- Mounting plate behind the dark visor of a waiter robot; it holds two lit eye boards and a camera. 150 a year.
- Datum: the head's centre, seen from the front; x across, y up.
- Seat: a flat recess, 163 x 111, corner radius 25.5, centred at y = 12. M3 threads at x ±73, y = −12 and 36.
- In the recess are a 102 mm hand hole, centred at y = 12, that the plate covers, and two 10 mm holes at x ±61, y = 25 that give nuts room.
- Eye boards: each on two M3 standoffs, at x = ±9 and ±61, y = 25. Their studs are 6 mm long and take 2.4 mm nuts behind. Each lead comes through at x ±35, y = 24.
- Camera: M3 screws from behind at x ±11, y = 52, with its lead between them.
- Load: a few dozen grams. Nothing but eyes and camera should show through the visor.

Almost nothing loads this plate, so looks and fit decide. Black ABS disappears behind a dark visor, and a CNC router cuts outline and holes in one go, with no tool to pay back at 150 a year. A laser won't do: it melts the edges of ABS and drives hydrogen cyanide out of it.

The standoffs set the thickness: 3 mm of plate and a 2.4 mm nut use 5.4 of the stud's 6 mm.

At 160 x 108 with 24 mm corners, the plate has 1.5 mm of play all round in its recess and covers the hand hole completely. With the visor off, four screws free it with eyes and camera attached, and a hand can reach into the head.

All ten screw and stud holes are 3.4 mm, the normal clearance for M3. Three 12 mm holes pass the leads straight behind their units. The camera's leaves 3.3 mm of plate to the screw hole on either side.

The model, in build123d:

```python
"""Face plate."""

from build123d import *

EYE_Y = 35
FACE_Z = 12
FACE_SIZE = (160, 108)
FACE_CORNER = 24
FACE_T = 3
FACE_PITCH = (146, 48)
EYE_HOLES = [(-26, 25), (26, 25)]
FACE_WAY = 12
CAMERA_Z = 52
CAMERA_PITCH = 22
EYE_PLUG = (0, 24)
CLEAR = {3: 3.4, 4: 4.5, 5: 5.5, 6: 6.6, 8: 9}  # ISO 273 clearance holes
SIDES = (-1, 1)  # its right, its left


def grid(x, y):
    """The corners of a centred rectangle."""
    return [(i * x / 2, j * y / 2) for i in SIDES for j in SIDES]


FACE_SCREWS = [(x, FACE_Z + y) for x, y in grid(*FACE_PITCH)]
EYE_POSTS = [(side * EYE_Y + x, y) for side in SIDES for x, y in EYE_HOLES]
CAMERA_SCREWS = [(s * CAMERA_PITCH / 2, CAMERA_Z) for s in SIDES]
FACE_WAYS = [(side * EYE_Y + EYE_PLUG[0], EYE_PLUG[1]) for side in SIDES] + [(0, CAMERA_Z)]

with BuildPart() as plate:
    with BuildSketch():
        with Locations((0, FACE_Z)):
            RectangleRounded(*FACE_SIZE, FACE_CORNER)
        for spots, d in ((FACE_SCREWS + EYE_POSTS + CAMERA_SCREWS, CLEAR[3]), (FACE_WAYS, FACE_WAY)):
            with Locations(spots):
                Circle(d / 2, mode=Mode.SUBTRACT)
    extrude(amount=FACE_T)

result = plate.part
```
